Here a hand, often in an oven glove, takes half the weight of a full canner: 175 N.

- Fits on a steel sleeve, 10 mm outside and 85.8 mm long, clamped between two flat arms whose rounded ends are 18 mm wide. The sleeve takes the bending.
- May turn on the sleeve but must not bind between the arms.
- The sleeve's axis is 55 mm from the pot's pad, and screw heads stand 6.7 mm out from the pad. Keep at least 32 mm between them and the grip for fingers.
- Stove heat and steam; washed in water.
- 40,000 a year.

With the steel sleeve inside, the grip only has to insulate and fit the hand. Phenolic does both near a stove, and compression moulding suits the number.

The grip is 85 mm long, which leaves 0.8 mm of end play. It is 23.5 mm across at the middle, narrows to about 17.5 near each end, and flares to 21.5 at the ends, so the hand stays off the arms. About 36 mm remains to the screw heads.

The mould parts along the axis, and a pin is drawn from each end to form the bore. The pins need taper, so the bore is 10.3 mm at the middle and 11.1 at the mouths. The thinnest wall, at the necks, is still about 3.3 mm.

The part in FreeCAD (millimetres):

```python
"""Side grip."""

import FreeCAD as App
import Part
from FreeCAD import Vector

GRIP_L, GRIP_D, GRIP_NECK, GRIP_END, GRIP_LIP, GRIP_WAIST = 85, 23.5, 17.5, 21.5, 3, 12
GRIP_BORE = 10.3
GRIP_MOUTH = 11.1
ROUND = 1


def round_arc(start, centre, stop):
    """Arc of radius ROUND about centre, the short way from start to stop."""
    middle = (start - centre) + (stop - centre)
    middle.normalize()
    return Part.Arc(start, centre + middle * ROUND, stop).toShape()


end = GRIP_L / 2
lip = Vector(GRIP_END / 2, 0, end - GRIP_LIP)
curve = Part.BSplineCurve()
curve.interpolate(
    Points=[Vector(GRIP_D / 2, 0, 0), Vector(GRIP_NECK / 2, 0, end - GRIP_WAIST), lip],
    InitialTangent=Vector(0, 0, 1),
    FinalTangent=Vector(1, 0, 1.5),
)
side = curve.toShape()

# the lip's round touches the side where its centre lies ROUND inside the lip
low, high = 0.9 * curve.LastParameter, curve.LastParameter
for _ in range(50):
    mid = (low + high) / 2
    if side.valueAt(mid).x - ROUND * side.tangentAt(mid).z < GRIP_END / 2 - ROUND:
        low = mid
    else:
        high = mid
touch, along = side.valueAt(low), side.tangentAt(low)

lip_start = Vector(GRIP_END / 2, 0, touch.z + ROUND * along.x)
lip_end = Vector(GRIP_END / 2, 0, end - ROUND)
rim = Vector(GRIP_END / 2 - ROUND, 0, end)
mouth = Vector(GRIP_MOUTH / 2, 0, end)
bore = Vector(GRIP_BORE / 2, 0, 0)

# one smooth curve for the whole side, mirrored about the middle of the grip
curve.segment(curve.FirstParameter, low)
poles = curve.getPoles()[1:]
knots = curve.getKnots()
mults = curve.getMultiplicities()[1:]
whole_side = Part.BSplineCurve()
whole_side.buildFromPolesMultsKnots(
    [Vector(p.x, 0, -p.z) for p in reversed(poles)] + poles,
    mults[::-1] + [curve.Degree - 1] + mults,
    [-k for k in reversed(knots[1:])] + knots,
    False,
    curve.Degree,
)

upper = [
    round_arc(touch, Vector(GRIP_END / 2 - ROUND, 0, lip_start.z), lip_start),
    Part.LineSegment(lip_start, lip_end).toShape(),
    round_arc(lip_end, Vector(GRIP_END / 2 - ROUND, 0, end - ROUND), rim),
    Part.LineSegment(rim, mouth).toShape(),
    Part.LineSegment(mouth, bore).toShape(),
]
lower = [edge.mirror(Vector(0, 0, 0), Vector(0, 0, 1)) for edge in reversed(upper)]

half = Part.Face(Part.Wire([whole_side.toShape()] + upper + lower))

result = half.revolve(Vector(0, 0, 0), Vector(0, 0, 1), 360)
Part.show(result)
```
